In a 460 V motor, enamelled wire 0.71 mm thick fills the 24 slots of a stator core 90 mm long, and each slot needs a closure that keeps the wire from slipping out through the 2.4 mm neck or touching the core there. Measured from the stator's axis, the neck runs from the bore at radius 30 mm to the slot's foot at 31 mm; from the foot outward, the two faces of an insulating liner start 4.1 mm apart and each lean 7.5° away from the slot's centreline, and the liner stands 3 mm out of the core at both ends. The closure goes in lengthwise with the coils, is soaked in varnish with them, must stand class F heat (155 °C), and is needed 240,000 times a year.

The neck is more than three wires wide, so it must be covered along its whole length, with as little loss of winding room as possible. Aramid paper 0.25 mm thick insulates and stands class F heat. It is cut into strips and folded hot over a form.

- **Section:** a channel, open toward the coil. Its back is an arc of 2.35 mm outside radius, which reaches in as far as the slot's foot and runs smoothly into both legs. That radius is nine times the paper's thickness, so there is no sharp crease.
- **Legs:** each lies flat on the liner for 3 mm, at the liner's 7.5°, so no wire finds a gap between the two papers. The channel is 4.7 mm across where the legs begin, against a neck of 2.4 mm.
- **Length:** 90 + 2 × 3 = 96 mm, level with the liner's ends, so the wire is also kept off the core's end edges.

The varnish bonds it in place, so it needs no catch.

The model, in build123d:

```python
"""Slot wedge. A channel that shuts the slot's neck over the coil, and laps the liner on both sides."""

from math import radians, sin
from build123d import *

CORE_L = 90
SLOTS = 24
SLOT_FOOT = 31
SLOT_CENTRE = 39.5
SLOT_R = 3.4
LINER_T = 0.25
CUFF = 3
WEDGE_LAP = 3


def outline(points):
    """A face through corners (u, v) or (u, v, radius)."""
    with BuildSketch() as sketch:
        Polygon(*[p[:2] for p in points], align=None)
        for u, v, radius in (p for p in points if len(p) == 3):
            fillet(sketch.vertices().sort_by_distance((u, v))[0], radius)
    return sketch.sketch


def upper_skin(lower, t):
    """The other face of a strip of thickness t, on the left of the way that the points run."""
    ways = [(Vector(b[:2]) - Vector(a[:2])).normalized() for a, b in zip(lower, lower[1:])]
    skin = []
    for p, a, b in zip(lower, ways[:1] + ways, ways + ways[-1:]):
        shift = Vector(-a.Y - b.Y, a.X + b.X) * (t / (1 + a.dot(b)))
        radius = [r - t if a.cross(b).Z > 0 else r + t for r in p[2:]]
        skin.append((p[0] + shift.X, p[1] + shift.Y, *radius))
    return skin


SLOT_FLARE = sin(radians(180 / SLOTS))
WEDGE_R = (SLOT_R - LINER_T - (SLOT_CENTRE - SLOT_FOOT) * SLOT_FLARE) / (1 - SLOT_FLARE)


def wedge_back():
    end = Vector(SLOT_FOOT + WEDGE_R, 0) + Vector(WEDGE_LAP, WEDGE_R).rotate(Axis.Z, 180 / SLOTS)
    return [(end.X, end.Y), (SLOT_FOOT + WEDGE_R - WEDGE_R / SLOT_FLARE, 0, WEDGE_R), (end.X, -end.Y)]


back = wedge_back()
with BuildPart() as wedge:
    extrude(outline(back + upper_skin(back, LINER_T)[::-1]), CORE_L + 2 * CUFF)

result = wedge.part
```
